We need a cage over four propellers, so that a small indoor quadcopter can hit walls and ceilings. Datum: floor centre, z up, mm. The propellers are 41 across, centred at x, y ±27.5, and reach up to z 29.6. Outside limit: 150 across.

At the rim it stands on four eyes at radius 62.4 on the diagonals: seat z 20.4, socket 2.4 wide and 1 deep, with 1.4 x 5 screws from below whose heads bear at z 18.1. In the middle it goes over a dome of radius 18.3 and holds down the dome's four tabs: 12 wide, out to radius 19.7, z 36.9 to 37.8, on the x and y axes. The dome's wall has 6.4 wide notches on the diagonals, with their roofs at z 38.9.

A push of 10 N across the rim must leave no set. Keep it light; we make 100,000 a year.

Blade tips reach 38.9 + 20.5 = 59.4 mm from the centre. A 130 mm rim with a 1.5 mm wall clears them and stays within the limit. From it, ribs arch over the propellers to a centre ring: four broad spokes on the diagonals and four forked ribs between.

I expect about 40 MPa under the 10 N push, still to be tested. That is too much for polypropylene, so I take nylon. Dry, it yields at about 80 MPa, but once damp from room air at only about 45, which leaves little in hand. So the push must be tested on damp guards, not on freshly moulded ones. All 24 openings close off vertically in a two-plate mould without slides. Channels under the broad spokes keep them from being thick lumps.

At the rim, 2.2 mm spigots carry the shear, and each screw grips 3.5 mm in a 1.1 mm pilot. In the middle, a recess of radius 19.9 mm takes the dome's tabs. Four lips reach in to radius 17.85 mm, so they catch 0.45 mm under the dome's wall. Their undersides slope, so the ring snaps down over the dome.

CAD program (build123d, mm):

```python
"""Guard."""

import functools
import math
from build123d import *

WALL = 0.8
FIT = 0.2  # play between two mouldings
QUARTERS = (0, 90, 180, 270)
ON_BASE = (Align.CENTER, Align.CENTER, Align.MIN)
UNDER_TOP = (Align.CENTER, Align.CENTER, Align.MAX)
SCREW_PILOT = 1.1
LEAD_IN = 0.3
RIM_R, RIM_Z, RIM_WALL = 65, 20.5, 1.5
RIM_BOSS_R, RIM_BOSS_D, RIM_BOSS_TOP, RIM_SEAT_Z = 62.4, 3.5, 23.8, 20.4
SPIGOT_D, SPIGOT_L = 2.2, 0.8  # under each boss; it finds the strut's eye and takes the shear off the screw
RING_BORE_R, RING_RECESS_R, RING_FLANGE_Z = 18.5, 19.9, 37.8
RING_LIP_R, RING_LIP_W, RING_LIP_TOP = 17.85, 6, 38.7  # four lips in the bore ride down the dome and snap under its wall
RING_GATE_W, RING_GATE_LAP = 2.4, 0.35  # four small pads at the bore's edge, where the gates are cut off
RING_RUN, RIM_RUN = 18, 72
GUARD_ROWS = [
    (18.0, 40.0, 18.0, 34.9, 0.0, 0.0),
    (22.5, 38.8, 22.5, 34.9, 0.8, 0.0),
    (27.0, 37.7, 27.0, 34.9, 1.5, 0.0),
    (31.4, 36.9, 31.4, 34.7, 1.9, 0.0),
    (35.9, 36.3, 35.9, 34.5, 2.0, 0.1),
    (40.3, 35.7, 40.3, 34.3, 2.0, 0.3),
    (44.8, 35.2, 44.6, 34.0, 1.7, 0.4),
    (49.2, 34.5, 49.0, 33.3, 1.3, 0.4),
    (53.7, 33.6, 53.3, 32.4, 0.8, 0.3),
    (57.8, 32.0, 57.2, 30.9, 0.3, 0.2),
    (61.7, 29.3, 60.7, 28.4, 0.0, 0.0),
    (64.2, 25.2, 62.8, 24.9, 0.0, 0.0),
    (RIM_R, RIM_Z, RIM_R - RIM_WALL, RIM_Z, 0.0, 0.0),
]
SPOKE_BLEND = (16, 43)  # degrees from a forked rib, over which the section grows to that of a broad spoke
RIB_WAIST = 0.55  # a rib is widest so far above its underside
RIB_SHOULDER = [(0, 1), (0.45, 1), (0.9, 0.9), (1, 0.5), (1, 0)]  # control points of a rib's quarter section, from its crest to its waist
RING_BLEND, RIB_BLEND = 8, 3  # run over which a rib blends into the ring, and into another rib
PATCH_STEPS = (0, 0.1, 0.35, 0.65, 0.9, 1)
RING_FORK, RING_SPOKE = Vector(RING_RUN, 0), Vector(RING_RUN, 0).rotate(Axis.Z, 45)
RIB_FORK, SPOKE_FORK, KNOT, HEEL = Vector(45, 0), Vector(35.4, 35.4), Vector(55.8, 11.1), Vector(55.1, 35.3)
RIM_KNOT, RIM_HEEL = Vector(RIM_RUN, 0).rotate(Axis.Z, 9.2), Vector(RIM_RUN, 0).rotate(Axis.Z, 32.5)
ROTOR_CELL = [(RING_FORK, 22.8, 1.8, 3, 0), (RIB_FORK, 44.6, 0.7, 4, 0), (KNOT, 55.1, 11.4, 3, 0), (HEEL, 54.4, 34.6, 2.2, 0), (SPOKE_FORK, 36.7, 34.7, 4, 0), (RING_SPOKE, 17.7, 14.4, 3, 23)]
SIDE_CELL = [(KNOT, 56.5, 11.7, 1.4, 0), (RIM_KNOT, 67.7, 12.1, 3, -66), (RIM_HEEL, 58.9, 34.3, 2.3, 0), (HEEL, 55.8, 34.3, 1.6, 0)]
FORK_CELL = [(RIB_FORK, 45.9, 0, 2.5, 0), (Vector(KNOT.X, -KNOT.Y), 56.0, -10.5, 2.5, 0), (Vector(RIM_KNOT.X, -RIM_KNOT.Y), 67.9, -10.9, 3, -69)]  # one half
BOSS_CELL = [(SPOKE_FORK, 36.1, 36.1, 1.6, 0), (HEEL, 54.3, 36.0, 3.0, 0), (RIM_HEEL, 54.4, 41.7, 7, -34)]  # one half
SPOKE_CHANNEL = [(19.5, 2.2, 37.9), (27, 2.0, 37.7), (37, 1.5, 36.4), (47, 1.0, 34.4)]
SPOKE_CHANNEL_Z = 32
DOME_Z = 36.9
DOME_TOP = 46.8
DOME_TAB_W = 12


def guard_section(run, broad):
    """Outer and inner point (r, z) of the guard's shell at a run; broad is 1 on a broad spoke and 0 on the thin ribs."""
    place = (run - RING_RUN) / (RIM_RUN - RING_RUN) * (len(GUARD_ROWS) - 1)
    k = min(max(int(place), 0), len(GUARD_ROWS) - 2)
    t, values = place - k, []
    for column in zip(*GUARD_ROWS):
        column = [3 * column[0] - 3 * column[1] + column[2], *column, 3 * column[-1] - 3 * column[-2] + column[-3]]
        a, b, c, d = column[k:k + 4]
        values.append(b + (c - a + (2 * a - 5 * b + 4 * c - d + (3 * (b - c) + d - a) * t) * t) * t / 2)
    r_out, z_out, r_in, z_in, over, under = values
    return (r_out, z_out + broad * over), (r_in, z_in - broad * under)


def on_rib(crest, edge, turn):
    """A point on the half of a rib that faces a cell: turn is 1 on the crest, 0 at the cell's edge and -1 on the underside."""
    t, last = 1 - abs(turn), len(RIB_SHOULDER) - 1
    across, rise = (sum(math.comb(last, k) * t**k * (1 - t) ** (last - k) * v for k, v in enumerate(column)) for column in zip(*RIB_SHOULDER))
    x, y = crest.X + (edge.X - crest.X) * across, crest.Y + (edge.Y - crest.Y) * across
    run, off_fork = math.hypot(x, y), math.degrees(math.atan2(*sorted((abs(x), abs(y)))))
    broad = min(max((off_fork - SPOKE_BLEND[0]) / (SPOKE_BLEND[1] - SPOKE_BLEND[0]), 0), 1)
    outer, inner = guard_section(run, broad * broad * (3 - 2 * broad))
    waist = RIB_WAIST / math.dist(outer, inner)
    share = waist + rise * (1 - waist if turn > 0 else -waist)
    r, z = (a + (b - a) * share for a, b in zip(inner, outer))
    return Vector(x * r / run, y * r / run, z)


def whole_cell(half, angle):
    """Completes a cell that is its own mirror image about the line at that angle."""
    flip = lambda spot: Vector(spot.X, -spot.Y).rotate(Axis.Z, 2 * angle)
    return half + [(flip(node), flip(Vector(x, y)).X, flip(Vector(x, y)).Y, radius, 0) for node, x, y, radius, _ in half[:0:-1]]


def cell_outline(cell):
    """The rounded outline of a cell as a list of (corner arc, following side), each a function of 0 to 1, anticlockwise."""
    with BuildSketch() as outline:
        with BuildLine():
            sides = [RadiusArc(a[1:3], b[1:3], a[4]) if a[4] else Line(a[1:3], b[1:3]) for a, b in zip(cell, cell[1:] + cell[:1])]
        make_face()
        for _, x, y, radius, _ in cell:
            fillet(outline.vertices().sort_by_distance((x, y))[0], radius)
    nearest = lambda spot: min(outline.edges(), key=lambda edge: (edge @ 0.5 - spot).length)
    middle = outline.face().center()
    forward = lambda edge: edge if (edge @ 0 - middle).cross(edge @ 1 - middle).Z > 0 else edge.reversed()
    return [(forward(nearest(side @ 0)), forward(nearest(side @ 0.5))) for side in sides]


def parting_turn(crest, edge, heading):
    """The turn at which a rib stands furthest into its cell as seen from above; there the mould parts."""
    along = on_rib(crest, edge + heading * 0.05, 0) - on_rib(crest, edge - heading * 0.05, 0)
    turn, step = 0, 0.4
    while step > 0.01:
        turn += math.copysign(step, along.cross(on_rib(crest, edge, turn + 0.01) - on_rib(crest, edge, turn - 0.01)).Z)
        step /= 2
    return turn


def cell_stretches(cell):
    """A cell's edge in stretches (half a corner, a side, half a corner), each as rows of (crest, edge, turn of the parting line)."""
    outline, stretches = cell_outline(cell), []
    for k, (start, *_) in enumerate(cell):
        end, (corner, side), following = cell[(k + 1) % len(cell)][0], outline[k], outline[(k + 1) % len(cell)][0]
        first, last = (min((RING_BLEND if node.length < RING_RUN + 1 else RIB_BLEND) / (end - start).length, 0.36) for node in (start, end))
        sweep = math.degrees(math.atan2(start.cross(end).Z, start.dot(end))) if math.isclose(start.length, end.length) else 0
        for curve, on_curve, on_crest in ((corner, (0.5, 1), (0, first)), (side, (0, 1), (first, 1 - last)), (following, (0, 0.5), (1 - last, 1))):
            rows = []
            for t in PATCH_STEPS:
                along, place = (a + (b - a) * t for a, b in (on_crest, on_curve))
                crest, edge = start.rotate(Axis.Z, sweep * along) if sweep else start + (end - start) * along, curve @ place
                rows.append((crest, edge, parting_turn(crest, edge, curve % place)))
            stretches.append(rows)
    return stretches


def patch(grid):
    """The smooth face through a square grid of points that lie at PATCH_STEPS."""
    weights = []
    for own in PATCH_STEPS:
        terms = [1.0]
        for other in PATCH_STEPS:
            if other != own:
                terms = [(b * (1 - other) - a * other) / (own - other) for a, b in zip(terms + [0], [0] + terms)]
        weights.append([term / math.comb(len(terms) - 1, k) for k, term in enumerate(terms)])
    for _ in range(2):
        grid = [[tuple(sum(w * v for w, v in zip(column, values)) for values in zip(*row)) for row in grid] for column in zip(*weights)]
    return Face.make_bezier_surface(grid)


@functools.cache
def guard_skin():
    """For each cell of a quarter of the guard: its upper faces, lower faces, and the faces of bore and rim edge."""
    skins = []
    for cell in (ROTOR_CELL, SIDE_CELL, whole_cell(FORK_CELL, 0), whole_cell(BOSS_CELL, 45)):
        skin = {"upper": [], "lower": [], "bore": [], "rim": []}
        for rows in cell_stretches(cell):
            for name, face in (("upper", 1), ("lower", -1)):
                skin[name].append(patch([[on_rib(crest, edge, turn + (face - turn) * t) for t in PATCH_STEPS] for crest, edge, turn in rows]))
            for name, run in (("bore", RING_RUN), ("rim", RIM_RUN)):
                if all(math.isclose(crest.length, run) for crest, _, _ in rows):
                    skin[name].append(patch([[on_rib(crest, edge, 1) * t + on_rib(crest, edge, -1) * (1 - t) for t in PATCH_STEPS] for crest, edge, _ in rows]))
        skins.append(skin)
    return skins + [{name: [face.mirror(Plane.XZ) for face in faces] for name, faces in skin.items()} for skin in skins[:2]]


def sewn(quarter):
    """The solid within four copies of a quarter's faces."""
    return Solid(Shell([face.rotate(Axis.Z, angle) for angle in QUARTERS for face in quarter])).fix()


def guard_hollows():
    """The recess under the centre ring, which takes the body and the dome's tabs, and the channels under the broad spokes."""
    with BuildPart() as channel:
        for r, width, roof in SPOKE_CHANNEL:
            with BuildSketch(Plane.YZ.offset(r)):
                with BuildLine():
                    arch = ThreePointArc((-width / 2, roof - 0.4 * width), (0, roof), (width / 2, roof - 0.4 * width))
                    Polyline(arch @ 1, (width / 2 + 0.1, SPOKE_CHANNEL_Z), (-width / 2 - 0.1, SPOKE_CHANNEL_Z), arch @ 0)
                make_face()
        loft()
    with BuildPart() as hollows:
        with Locations((0, 0, SPOKE_CHANNEL_Z - 1)):
            Cone(RING_RECESS_R + 0.3, RING_RECESS_R, RING_FLANGE_Z - SPOKE_CHANNEL_Z + 1, align=ON_BASE, rotation=(0, 0, 30))
        with PolarLocations(RING_RECESS_R, 4), Locations((0, 0, DOME_Z - 1)), GridLocations(0, DOME_TAB_W + 2 * FIT + WALL, 1, 2):
            Box(4.6, WALL, 3, align=ON_BASE, mode=Mode.SUBTRACT)  # ribs that clock the dome's tabs
        with PolarLocations(0, 4, 45):
            add(channel.part)
    return hollows.part


def rim_bosses():
    with BuildPart() as bosses:
        with BuildSketch(Plane.XY.offset(RIM_SEAT_Z)):
            with PolarLocations(RIM_BOSS_R, 4, 45):
                Circle(RIM_BOSS_D / 2)
                Rectangle(RIM_R - RIM_BOSS_R - 0.75, RIM_BOSS_D - WALL, align=(Align.MIN, Align.CENTER))
        extrude(amount=RIM_BOSS_TOP - RIM_SEAT_Z)
        r, tip = SPIGOT_D / 2, RIM_SEAT_Z - SPIGOT_L
        with PolarLocations(RIM_BOSS_R, 4, 45):
            add(turned([(0, tip), (r - LEAD_IN, tip), (r, tip + 1.5 * LEAD_IN), (r, RIM_SEAT_Z), (0, RIM_SEAT_Z)]))
            with Locations((0, 0, RIM_BOSS_TOP)):
                Cylinder(SCREW_PILOT / 2, RIM_BOSS_TOP - tip, align=UNDER_TOP, mode=Mode.SUBTRACT)
    return bosses.part


def ring_lips():
    """The four lips that hold the centre ring down on the dome; their undersides lead in."""
    with BuildPart() as lips:
        add(turned([(RING_LIP_R + LEAD_IN, RING_FLANGE_Z), (RING_BORE_R + 0.4, RING_FLANGE_Z), (RING_BORE_R + 0.4, RING_LIP_TOP), (RING_LIP_R, RING_LIP_TOP), (RING_LIP_R, RING_FLANGE_Z + 1.5 * LEAD_IN)]))
        add(crosswise(RING_LIP_W, 45), mode=Mode.INTERSECT)
    return lips.part


def ring_bore():
    with BuildPart() as bore:
        with Locations((0, 0, RING_FLANGE_Z - 1)):
            Cylinder(RING_BORE_R, 5, align=ON_BASE, rotation=(0, 0, 30))
    return bore.part


def gate_pads():
    with BuildPart() as pads:
        with BuildSketch(Plane.XY.offset(RING_LIP_TOP)):
            with PolarLocations(RING_BORE_R, 4):
                Rectangle(2 * RING_GATE_LAP, RING_GATE_W)
        extrude(amount=GUARD_ROWS[0][1] - RING_LIP_TOP)
    return pads.part


@functools.cache
def make_guard():
    with BuildPart() as guard:
        add(sewn([face for skin in guard_skin() for faces in skin.values() for face in faces]), clean=False)
        add(gate_pads(), clean=False)
        add(ring_bore(), mode=Mode.SUBTRACT, clean=False)
        add(guard_hollows(), mode=Mode.SUBTRACT, clean=False)
        add([rim_bosses(), ring_lips()], clean=False)
    return guard.part


def crosswise(width, angle=0):
    """A tall cross of two bars, which cuts four pieces of that width from a ring."""
    with BuildPart() as cross:
        with BuildSketch():
            with PolarLocations(0, 2, angle, 180):
                Rectangle(2 * RIM_R, width)
        extrude(amount=DOME_TOP)
    return cross.part


def turned(points):
    """A profile (r, z) turned about z."""
    with BuildPart() as round_body:
        with BuildSketch(Plane.XZ.rotated((0, 0, 20))):
            Polygon(*points, align=None)
        revolve(axis=Axis.Z)
    return round_body.part


result = make_guard()
```
